- The driven element of a directional antenna for 2.4 GHz WiFi (wavelength about 122 mm). It feeds a balun made for 200 ohm. One an aircraft, 10 a year.
- Datum: the boom's axis. The boom is a 16 mm square aluminium tube, and the element surrounds it in a plane square to it, long side upright.
- A plastic saddle clamps the element's closed side against the boom's near face, 8 mm from the axis, over a height of 24 mm.
- On the far side the two ends face each other 6 mm apart, on a line 14 mm from the axis, in the grooves of a plastic housing. The grooves take a rod of up to 4 mm.
- Thin coaxial cables are soldered to the ends.
- It has to slide on from the boom's end.
- Clamping force: about 100 N.

A folded dipole offers the balun a higher impedance than a plain one. Its loop should measure about one wavelength round. Here two 12 mm bends, a 24 mm straight and two 9 mm ends with the 6 mm gap make 123 mm, against 122.

The bends follow from the layout: the closed side touches the boom with its centre 10 mm out, the ends lie 14 mm out on the other side, and half of that 24 mm is the radius. It is three rod diameters, an easy bend for brass. The loop is 52 mm tall over all. Its opening of 20 x 44 mm passes the 16 mm boom.

The rod is 4 mm, as thick as the grooves take, so it keeps its shape under the clamp. Brass is chosen over aluminium because the cables are soldered on, and tin plating keeps the ends ready for that.

The part in build123d (millimetres):

```python
"""Dipole. A folded dipole round the boom: its closed side lies on the boom's near face, its gap stands off the far face."""

from build123d import *

BOOM = 16
DIPOLE_ROD = 4
DIPOLE_R = 12
DIPOLE_STRAIGHT = 24
DIPOLE_GAP = 6
DIPOLE_STAND = 2 * DIPOLE_R - BOOM - DIPOLE_ROD / 2  # the gap's side, off the boom

near, far, top = -(BOOM + DIPOLE_ROD) / 2, BOOM / 2 + DIPOLE_STAND, DIPOLE_STRAIGHT / 2
with BuildPart() as dipole:
    with BuildLine(Plane.YZ):
        Line((far, DIPOLE_GAP / 2), (far, top))
        JernArc((far, top), (0, 1), DIPOLE_R, 180)
        Line((near, top), (near, -top))
        JernArc((near, -top), (0, -1), DIPOLE_R, 180)
        Line((far, -top), (far, -DIPOLE_GAP / 2))
    with BuildSketch(Plane.XY.offset(DIPOLE_GAP / 2)), Locations((0, far)):
        Circle(DIPOLE_ROD / 2)
    sweep()

result = dipole.part
```
